- Closes the rear of an air cylinder, stops the piston and carries two welded mounting lugs, soles 47.6 mm below the bore's axis.
- Datum: piston-side face, on the axis; depths run rearward.
- Tube end, 87.52 mm outside and 82.55 mm inside, stops at depth 3.2, around a 77 × 2.5 O-ring.
- The piston lands on a 64 to 70 mm ring. Its 15.8 mm spear reaches 25.4 deep.
- A floating bush, 26.8 × 4.5 mm, seals round the spear, so that the trapped air leaves past the needle; it lifts off its seat to let air back in. It needs 0.8 mm of travel behind a 28 × 1.2 bore circlip.
- Four 3/8-24 tie rods on a 70.1 mm square; nuts seat at 31.75.
- Top: 1/2 NPT port at depth 17.5. One side: 3/8-24 cushion needle, same depth, kept in by a 12 × 1 bore circlip. Other side: 12.7 mm switch probe at depth 19.7, spacer seated 47.3 mm from the axis and reaching from 25.4 below it to 38.1 above, two 1/4-20 screws 38.1 mm apart.
- 17.2 bar, cushion peaks near 30.
- 1,000 a year.

Welded lugs and many crossing bores call for mild steel bar, S235: squared, welded, then finished, so that welding can't move a bore or the switch seat.

- The block is 95.25 mm square and 31.75 thick. The spear's 20 mm pocket is 27 deep and leaves a 4.75 mm floor; at 30 bar that sees about 0.75 × 3 × 10² / 4.75² = 10 MPa.
- The bush recess is 28 mm wide and 8.6 deep: circlip setback 2.1, ring 1.2, travel 0.8 and bush 4.5.
- The needle's cavity lies opposite the switch. A 3 mm drilling feeds it from the piston face, and a channel 0.8 mm deep leads air under the landed piston's ring.
- The switch seat is milled 0.3 mm into the side, so the spacer lies on clean metal and the probe's gap needs no adjustment.
- Tie rod holes are 9.9 mm, for 9.5 mm threads.

The part in CadQuery (millimetres):

```python
"""Cap."""

import math
import cadquery as cq

IN = 25.4
SQUARE = 3.75 * IN  # the block's width and height
CAP_T = 1.25 * IN
EDGE = 0.4  # edge break
LEAD_IN = 0.6  # chamfer at bores and spigots
CORNER = 0.8  # chamfer along the blocks' corners
DRILL_POINT = 118
TIE_SPACING = 70.1
TIE_HOLE = 9.9
LUG_W = 1 * IN
TUBE_GROOVE_OD, TUBE_GROOVE_ID, TUBE_GROOVE_DEPTH = 87.6, 78.4, 3.2
PORT_MAJOR, PORT_TAPER, PORT_PITCH, PORT_DRILL = 21.22, 1 / 16, IN / 14, 18.25  # the major diameter is that at the face
PORT_SETBACK = 0.6875 * IN  # from the face that the piston lands on
PORT_THREAD_L, PORT_DRILLED, PORT_THROAT = 13.6, 21, 14
PORT_TAPPED = PORT_THREAD_L + 2 * PORT_PITCH  # with the tap's lead
PORT_MOUTH = 22.4
PORT_THREAD = round(PORT_MAJOR - PORT_TAPER * PORT_THREAD_L, 1)  # the pipe tap cuts the taper, but the port is drawn parallel at its small end
POCKET_D, POCKET_DEPTH = 20, 27
RECESS_D = 28
CLIP_GROOVE_D, CLIP_GROOVE_W, CLIP_SETBACK = 29.4, 1.3, 2.1  # DIN 472, 28 x 1.2
CLIP_T = 1.2
BUSH_T = 4.5
BUSH_FLOAT = 0.8
RECESS_DEPTH = CLIP_SETBACK + CLIP_T + BUSH_FLOAT + BUSH_T
VALVE_THREAD = 0.375 * IN
VALVE_DRILL = 8.5
VALVE_SINK_D = 10
VALVE_MOUTH, VALVE_MOUTH_DEPTH, VALVE_EDGE = 12, 2.6, 0.2  # takes the needle's stop ring
STOP_GROOVE_D, STOP_GROOVE_W, STOP_SETBACK = 12.5, 1.1, 1  # DIN 472, 12 x 1
VALVE_TAPPED, VALVE_DRILLED = 12, 13.6  # the tap's tip goes over two pitches past the thread of a shut needle
VALVE_BORE, VALVE_REAMED, VALVE_LEAD_ANGLE = 8, 25.9, 30
VALVE_PILOT, VALVE_DEPTH = 7.8, 26.5
SEAT_D = 4
SEAT_DEPTH = VALVE_DEPTH + (VALVE_PILOT - SEAT_D) / 2 / math.tan(math.radians(DRILL_POINT / 2))
BYPASS_D, BYPASS_R = 3, 26.5  # drilling from the piston side; it enters between the needle's O-ring and its seat
CHANNEL_W, CHANNEL_DEPTH, CHANNEL_R = 5, 0.8, 35  # leads under a landed piston's landing ring, from its dish to its rim
CAP_NEEDLE = (1, PORT_SETBACK)
SWITCH_SETBACK = 19.7  # from the cap's piston side
SPACER_D = 3 * IN
BLOCK_D = 2 * IN
SPACER_BELOW = BLOCK_D / 2  # cut short above the lug's bolt
STACK_SUNK, STACK_CLEAR, STACK_ROOT = 0.3, 1, 0.5  # its seat is milled after welding, through cap and bead alike, and runs past both ends of the spacer
STACK_SEAT = SQUARE / 2 - STACK_SUNK  # from the bore's axis; it sets the probe's gap
STACK_SEAT_FROM, STACK_SEAT_TO = -SPACER_BELOW - STACK_CLEAR, SPACER_D / 2 + STACK_CLEAR
SCREW_SPACING = 1.5 * IN
SCREW_THREAD = 0.25 * IN
SCREW_DRILL, SCREW_TAPPED, SCREW_DRILLED = 5.1, 13, 16
PROBE_HOLE = 13


def turned(points):
    """A half section, as (radius, z), turned about Z."""
    return cq.Workplane("XZ").polyline(points).close().revolve(360, (0, 0, 0), (0, 1, 0))


def drill_cone(d):
    return d / 2 / math.tan(math.radians(DRILL_POINT / 2))


def port_cavity():
    """A port, with z from the bore's axis."""
    top, sink = SQUARE / 2, (PORT_MOUTH - PORT_THREAD) / 2
    return turned([
        (0, top), (PORT_MOUTH / 2, top), (PORT_THREAD / 2, top - sink), (PORT_THREAD / 2, top - PORT_TAPPED),
        (PORT_DRILL / 2, top - PORT_TAPPED), (PORT_DRILL / 2, top - PORT_DRILLED),
        (PORT_THROAT / 2, top - PORT_DRILLED - drill_cone(PORT_DRILL - PORT_THROAT)), (PORT_THROAT / 2, 0), (0, 0)])


def valve_cavity():
    """A valve cavity: mouth, thread, seal bore, seat and the hole behind it, with z from the bore's axis."""
    top, sink = SQUARE / 2, (VALVE_SINK_D - VALVE_THREAD) / 2
    floor = top - VALVE_MOUTH_DEPTH
    lead = (VALVE_DRILL - VALVE_BORE) / 2 / math.tan(math.radians(VALVE_LEAD_ANGLE))  # lets the O-ring in
    return turned([
        (0, top), (VALVE_MOUTH / 2 + VALVE_EDGE, top), (VALVE_MOUTH / 2, top - VALVE_EDGE), (VALVE_MOUTH / 2, floor),
        (VALVE_SINK_D / 2, floor), (VALVE_THREAD / 2, floor - sink), (VALVE_THREAD / 2, top - VALVE_TAPPED),
        (VALVE_DRILL / 2, top - VALVE_TAPPED), (VALVE_DRILL / 2, top - VALVE_DRILLED),
        (VALVE_BORE / 2, top - VALVE_DRILLED - lead), (VALVE_BORE / 2, top - VALVE_REAMED),
        (VALVE_PILOT / 2, top - VALVE_REAMED), (VALVE_PILOT / 2, top - VALVE_DEPTH), (SEAT_D / 2, top - SEAT_DEPTH), (SEAT_D / 2, 0), (0, 0)])


def square_block(thickness):
    """The blank with its tie rod holes, below z = 0, with Y up."""
    return (
        cq.Workplane("XY")
        .rect(SQUARE, SQUARE)
        .extrude(-thickness)
        .edges("|Z")
        .chamfer(CORNER)
        .faces("<Z or >Z")
        .edges()
        .chamfer(EDGE)
        .faces("<Z")
        .workplane()
        .rarray(TIE_SPACING, TIE_SPACING, 2, 2)
        .cskHole(TIE_HOLE, TIE_HOLE + 2 * EDGE, 90)
    )


def end_block(thickness, needle):
    """The blank with its tube groove, port and cushion valve. z = 0 is the face that the piston lands on."""
    groove = turned([  # groove for the tube and its O-ring
        (TUBE_GROOVE_ID / 2 - EDGE, 0), (TUBE_GROOVE_OD / 2 + EDGE, 0), (TUBE_GROOVE_OD / 2, -EDGE),
        (TUBE_GROOVE_OD / 2, -TUBE_GROOVE_DEPTH), (TUBE_GROOVE_ID / 2, -TUBE_GROOVE_DEPTH), (TUBE_GROOVE_ID / 2, -EDGE)])
    port = port_cavity().rotate((0, 0, 0), (1, 0, 0), -90).translate((0, 0, -PORT_SETBACK))

    side, setback = needle  # cushion valve with its drillings
    valve = valve_cavity().rotate((0, 0, 0), (0, 1, 0), side * 90).translate((0, 0, -setback))
    bypass = cq.Workplane("XY").center(side * BYPASS_R, 0).circle(BYPASS_D / 2).extrude(-setback)
    channel = (
        cq.Workplane("XY")
        .center(side * (BYPASS_R + CHANNEL_R) / 2, 0)
        .slot2D(CHANNEL_R - BYPASS_R + CHANNEL_W, CHANNEL_W)
        .extrude(-CHANNEL_DEPTH)
    )
    stop_groove = (  # groove for the needle's stop ring
        cq.Workplane("YZ", origin=(side * (SQUARE / 2 - STOP_SETBACK), 0, -setback))
        .circle(STOP_GROOVE_D / 2)
        .extrude(-side * STOP_GROOVE_W)
    )
    return square_block(thickness).cut(groove).cut(port).cut(valve).cut(bypass).cut(channel).cut(stop_groove)


def stack_room(seat):
    """What is milled away for the switch stack, from its seat outwards. The seat's origin is on the probe's axis, with Y up"""
    return (
        cq.Workplane(seat)
        .pushPoints([(0, STACK_SEAT_FROM)])
        .box(SQUARE, STACK_SEAT_TO - STACK_SEAT_FROM, LUG_W, centered=(True, False, False))
        .edges("|Z and >X")
        .fillet(STACK_ROOT)
    )


r, clip = RECESS_D / 2, CLIP_SETBACK + CLIP_GROOVE_W
recess = turned([  # recess for the bush with its ring groove, and the spear's pocket
    (0, 0), (r + LEAD_IN, 0), (r, -LEAD_IN), (r, -CLIP_SETBACK), (CLIP_GROOVE_D / 2, -CLIP_SETBACK), (CLIP_GROOVE_D / 2, -clip), (r, -clip),
    (r, -RECESS_DEPTH), (POCKET_D / 2, -RECESS_DEPTH), (POCKET_D / 2, -POCKET_DEPTH), (0, -POCKET_DEPTH)])
screw_hole = turned([
    (0, 0), (SCREW_THREAD / 2, 0), (SCREW_THREAD / 2, -SCREW_TAPPED), (SCREW_DRILL / 2, -SCREW_TAPPED),
    (SCREW_DRILL / 2, -SCREW_DRILLED), (0, -SCREW_DRILLED - drill_cone(SCREW_DRILL))]).rotate((0, 0, 0), (0, 1, 0), -90)
switch_seat = cq.Plane(origin=(-STACK_SEAT, 0, -SWITCH_SETBACK), xDir=(0, 0, 1), normal=(-1, 0, 0))

cap = end_block(CAP_T, CAP_NEEDLE).cut(recess)
# the stack's seat, its probe hole and its two threads
cap = cap.cut(stack_room(switch_seat))
cap = cap.cut(cq.Workplane(switch_seat).circle(PROBE_HOLE / 2).extrude(-STACK_SEAT))
for y in (-SCREW_SPACING / 2, SCREW_SPACING / 2):
    cap = cap.cut(screw_hole.translate((-STACK_SEAT, y, -SWITCH_SETBACK)))

result = cap
```
